Track rollers sit between two welded frame plates, and welding leaves the gap a little different each time. This part fills the play at one end of each roller's axle.

Datum: the axle's centre.
- The axle ends in a 24 mm spigot behind a flat shoulder of 50 mm diameter. Nominal gap from shoulder to frame plate: 3 mm.
- The spigot rests in a saddle in the frame plate, 24.5 mm wide and open at the plate's edge, 25 to 26 mm from the datum.
- The part goes in after the roller is seated, from the saddle's open side, and must come out again by hand.
- An M12 bolt of class 10.9 in the axle's end then clamps shoulder, part and frame plate together with about 60 kN. It is slackened before the part comes out. At the lower rollers the saddle opens downward.
- The roller's weight load must stay on the saddle.
- Side thrust in turns: about 5.3 kN along the axle.
- Mud and water.
- 120 a year.

A fork of 3 mm mild steel does this: it slides over the spigot while the roller stays in place. It is laser-cut, so other thicknesses can come from the same outline, and zinc plated against the wet.

The blank is 50 mm square, as wide as the axle's shoulder. Between the shoulder and the slotted frame plate about 780 mm² carries the thrust, so 5.3 kN presses with only 7 MPa. The bolt's 60 kN adds 77 MPa, and the 84 MPa together is about a third of mild steel's 235 MPa yield. The bolt's clamping also keeps the fork from dropping out where the saddle opens downward. The slot is 24.5 mm wide and its floor lies 12.5 mm from the axle's centre. That leaves 0.5 mm under the 12 mm spigot radius, so the saddle carries the roller and the shim does not. The closed end reaches 30 mm from the centre, 4 to 5 mm past the frame's edge, where it can be gripped. Corners are rounded to 5 mm.

CAD program (OpenSCAD, mm):

```openscad
// Roller shim.

$fn = 96;

SHIM_T = 3;
SPIGOT_D = 24;
SADDLE_PLAY = 0.5;
Y = [0, 1];

// A slot as wide as the saddle, open toward way. Here it clears the spigot and carries nothing.
module open_saddle(point, way) {
    long = 60;
    hull()
        for (along = [0, long])
            translate(point + way * (along + SADDLE_PLAY / 2))
                circle(d = SPIGOT_D + SADDLE_PLAY);
}

module rounded_rectangle(width, height, radius) {
    offset(r = radius)
        square([width - 2 * radius, height - 2 * radius], center = true);
}

linear_extrude(height = SHIM_T)
    difference() {
        translate([0, -5])
            rounded_rectangle(50, 50, 5);
        open_saddle([0, -SADDLE_PLAY], Y);
    }
```
